Please design the seat for the servo motor that turns a picking robot's tool. It stands on a round bearing housing, whose top face is the datum.

That housing has a 36.96 mm spigot, 2 mm high, and four 4.5 mm holes on a 45 mm circle at 45°, for M4 screws from below, which rise 8 mm above that face. On the axis turns a clamp collar, 36 mm in diameter, between 3 and 15 mm up; it grips the motor's shaft. Its screw lies 9 mm up and 12.5 mm off the axis, and a key must reach it from the side with the motor in place.

The motor's face is 60 mm square, with a 50 mm pilot 3 mm high, four M5 screws on a 70 mm circle at 45°, and a 14 mm shaft, 30 mm long. It gives 0.7 N m at up to 3,000 rpm. A neighbouring housing leaves 40 mm from the axis on one side. 100 a year.

The collar ends 15 mm up. With 0.5 mm of air and a 3.5 mm recess for the motor's pilot, the flange becomes 19 mm thick. In plan it matches the motor's 60 mm square, with 6 mm corner radii, so nothing sticks out to gather dirt.

One 37 mm bore serves twice: it fits the spigot below and clears the collar by 0.5 mm all round. The M4 threads from below are 9.5 mm deep and end under the pilot's recess. The M5 threads for the motor are 11.5 mm deep, in the corners. At 0.7 N m the screws hardly work; the pilots do the real job of lining up the shafts.

An 8 mm hole from one side leads the key to the collar's screw. Square to that side, it would cut into one M4 thread from 5.3 mm up, and the tip of that M4 screw would leave a 3 mm key only 0.3 mm. So the hole is turned 15° about the axis, still 12.5 mm off it, with its mouth toward the middle of the side. That leaves 1 mm of wall beside the thread, and the collar turns with the shaft to meet the key.

I mill it from 6061 plate on both sides, drill the key's way in a jig, tumble it with its registers plugged, and anodise it.

The part in build123d (millimetres):

```python
"""Rear motor flange. Its underside, on the bearing housing's top face, lies at z = 119."""

import math
from build123d import *

def polar(radius, angle):
    return radius * math.cos(math.radians(angle)), radius * math.sin(math.radians(angle))


def circle_of(radius, count, start=0):
    return [polar(radius, start + 360 * k / count) for k in range(count)]


PITCH = {3: 0.5, 4: 0.7, 5: 0.8, 6: 1, 8: 1.25}
LEAD = 0.5  # lead-in chamfer
PILOT_DEPTH = 4
FINE_PITCH = 1  # for sizes that PITCH lacks
REAR_MOTOR, REAR_SQUARE, REAR_CORNER = (50, 70, 14), 60, 6  # 60 mm servo face
LANTERN_TOP = 119
REAR_TOP = 138
LANTERN_SCREWS = circle_of(22.5, 4, 45)
FLANGE_BORE = 37
CLAMP_X, CLAMP_Z, CLAMP_ACCESS = -12.5, 128, 8
CLAMP_TURN = -15  # about the axis: the key's way passes beside the M4 thread
CUT = Mode.SUBTRACT


def half_section(points):
    """Half of a turned piece's section, from (radius, z); a third number is a chamfer, or a radius if negative."""
    with BuildSketch(Plane.XZ) as section:
        with BuildLine():
            Polyline(*[p[:2] for p in points], close=True)
        make_face()
        for r, z, edge in [p for p in points if len(p) == 3]:
            corner = section.vertices().sort_by_distance((r, z, 0))[0]
            chamfer(corner, edge) if edge > 0 else fillet(corner, -edge)
    return section.sketch


def turned(points):
    with BuildPart() as body:
        revolve(half_section(points), Axis.Z)
    return body.part


def sleeve(bore, outside, bottom, top):
    return turned([(bore / 2, bottom), (outside / 2, bottom), (outside / 2, top), (bore / 2, top)])


def thread_depth(size, engaged):
    return math.ceil(2 * (engaged + 1.5 * PITCH.get(size, FINE_PITCH))) / 2


def tapped(size, engaged):
    """A blind tapped hole, down from z = 0, for a screw that enters so far."""
    thread, pitch = thread_depth(size, engaged), PITCH.get(size, FINE_PITCH)
    core, floor = (size - pitch) / 2, thread + 2 * pitch
    return turned([(0, -floor), (core, -floor), (core, -thread), (size / 2, -thread), (size / 2, 0), (0, 0)])


def seat(size, depth):
    """A flat-bottomed bore with its lead-in."""
    return turned([(0, -depth), (size / 2, -depth), (size / 2, -LEAD), (size / 2 + LEAD, 0), (0, 0)])


def plain(size, depth):
    return sleeve(0, size, -depth, 0)


def facing(point, way):
    """A place whose z points out of the work along way."""
    return Plane(origin=point, z_dir=way).location


def above(z, points=((0, 0),)):
    return [Pos(x, y, z) for x, y in points]


def below(z, points=((0, 0),)):
    return [Pos(x, y, z) * Rot(180, 0, 0) for x, y in points]


def bore_at(places, hole):
    """Takes a hole out of the piece that is being built, at each place."""
    with Locations(*places):
        add(hole, mode=CUT)


with BuildPart() as flange:
    with BuildSketch(Plane.XY.offset(LANTERN_TOP)):
        RectangleRounded(REAR_SQUARE, REAR_SQUARE, REAR_CORNER)
    extrude(amount=REAR_TOP - LANTERN_TOP)
    bore_at(above(REAR_TOP), seat(REAR_MOTOR[0], PILOT_DEPTH - 0.5))
    bore_at(below(LANTERN_TOP), seat(FLANGE_BORE, REAR_TOP - LANTERN_TOP))
    bore_at(above(REAR_TOP, circle_of(REAR_MOTOR[1] / 2, 4, 45)), tapped(5, 10))
    bore_at(below(LANTERN_TOP, LANTERN_SCREWS), tapped(4, 8))
    bore_at([Rot(0, 0, CLAMP_TURN) * facing((CLAMP_X, REAR_SQUARE / 2, CLAMP_Z), (0, 1, 0))], plain(CLAMP_ACCESS, REAR_SQUARE / 2))

result = flange.part
```
